Customers bolt their grippers to the piece wanted here, the last one on a palletizing robot. Its lower face must offer the ISO 9409-1-50-4-M6 pattern: four M6 threads on a 50 mm circle, a 31.5 mm centring recess and a 6 mm dowel hole on the same circle. Above it is a rotating aluminium ring, 104 mm across, whose flat underside is the datum. That ring has a central spigot, 50 mm across and 3 mm long, and six M6 threads, 15 mm deep, on a 72 mm circle, the first 30 degrees from the front. Grippers are changed often. The joint sees 160 N downward and up to 104 N m of twist in a dusty, sometimes wet hall. A small zero mark is held at the front by an M3 screw 8 mm below the datum. 200 a year are needed.

Frequent gripper changes wear threads and dowel hole, so this piece is of 42CrMo4 rather than aluminium. It is turned, then drilled and reamed, and painted on its rim alone: a coat in the recesses or the dowel hole would spoil their fits, and one between the clamped faces would creep and slacken the screws. A film of oil keeps rust off the bare faces that stay open; those that are clamped are wiped clean first, as their friction carries the twist.

The disc is 90 mm across and 20 mm thick. A 50 mm recess in its upper face, 3.5 mm deep, fits over the ring's spigot with half a millimetre to spare at the bottom. The tool's 31.5 mm recess is 6 mm deep, which leaves 10.5 mm of steel between the two.

Six M6 screws on the 72 mm circle share the twist: 104 / 0.036 / 6 = 481 N each, held by friction. Their heads are sunk 7 mm, so the gripper lies flat over them. Tool threads are 10 mm deep and the dowel hole 8. The zero mark has a radial M3 thread in the rim.

The part in CadQuery (millimetres):

```python
"""Tool flange."""

import math
import cadquery as cq

LEAD = 0.5  # lead-in chamfers
POINT = 140
PITCH = {3: 0.5, 4: 0.7, 5: 0.8, 6: 1, 8: 1.25, 10: 1.5, 12: 1.75}
CLEAR = {3: 3.4, 4: 4.5, 5: 5.5, 6: 6.6, 8: 9, 10: 11}
SINK = {3: 6.5, 4: 8, 5: 10, 6: 11, 8: 15, 10: 18}  # counterbores


def drill(d, depth, drill_d, drill_depth):
    """A stepped cutter with a drill point, its mouth at the origin, pointing down."""
    r, core = d / 2, drill_d / 2
    tip = drill_depth + core / math.tan(math.radians(POINT / 2))
    return (
        cq.Workplane("XZ")
        .polyline([(0, 2), (r, 2), (r, -depth), (core, -depth), (core, -drill_depth), (0, -tip)])
        .close()
        .revolve(360, (0, 0, 0), (0, 1, 0))
        .val()
    )


def tap(d, depth):
    """depth is the thread's."""
    return drill(d, depth, d - PITCH[d], depth + 3 * PITCH[d])


def ream(d, depth):
    return drill(d, depth, d - 0.25, depth + 2)


OUTPUT_SPIGOT = (50, 3)
FLANGE_R, FLANGE_H, FLANGE_RECESS = 45, 20, (31.5, 6)  # ISO 9409-1-50-4-M6; its face on the output ring is z = 0
FLANGE_PROFILE = [
    (0, FLANGE_RECESS[1] - FLANGE_H),
    (FLANGE_RECESS[0] / 2, FLANGE_RECESS[1] - FLANGE_H),
    (FLANGE_RECESS[0] / 2, LEAD - FLANGE_H),
    (FLANGE_RECESS[0] / 2 + LEAD, -FLANGE_H),
    (FLANGE_R - 1, -FLANGE_H),
    (FLANGE_R, 1 - FLANGE_H),
    (FLANGE_R, -1),
    (FLANGE_R - 1, 0),
    (OUTPUT_SPIGOT[0] / 2 + LEAD, 0),
    (OUTPUT_SPIGOT[0] / 2, -LEAD),
    (OUTPUT_SPIGOT[0] / 2, -OUTPUT_SPIGOT[1] - 0.5),
    (0, -OUTPUT_SPIGOT[1] - 0.5),
]
FLANGE_THREAD = tap(6, 10)
FLANGE_DOWEL = ream(6, 8)
FLANGE_BLOCK_Z = -8
BLOCK_THREAD = tap(3, 7)

flange_face = cq.Workplane(cq.Plane((0, 0, -FLANGE_H), (1, 0, 0), (0, 0, -1)))
block_face = cq.Workplane("YZ", origin=(FLANGE_R, 0, FLANGE_BLOCK_Z))

result = (
    cq.Workplane("XZ")
    .polyline(FLANGE_PROFILE)
    .close()
    .revolve(360, (0, 0, 0), (0, 1, 0))
    .copyWorkplane(flange_face)
    .polarArray(72 / 2, 30, 360, 6)
    .cboreHole(CLEAR[6], SINK[6], 7)
    .copyWorkplane(flange_face)
    .polarArray(50 / 2, 45, 360, 4)
    .cutEach(lambda loc: FLANGE_THREAD.moved(loc), True)
    .copyWorkplane(flange_face)
    .pushPoints([(25, 0)])
    .cutEach(lambda loc: FLANGE_DOWEL.moved(loc), True)
    .copyWorkplane(block_face)
    .pushPoints([(0, 0)])
    .cutEach(lambda loc: BLOCK_THREAD.moved(loc), True)
)
```
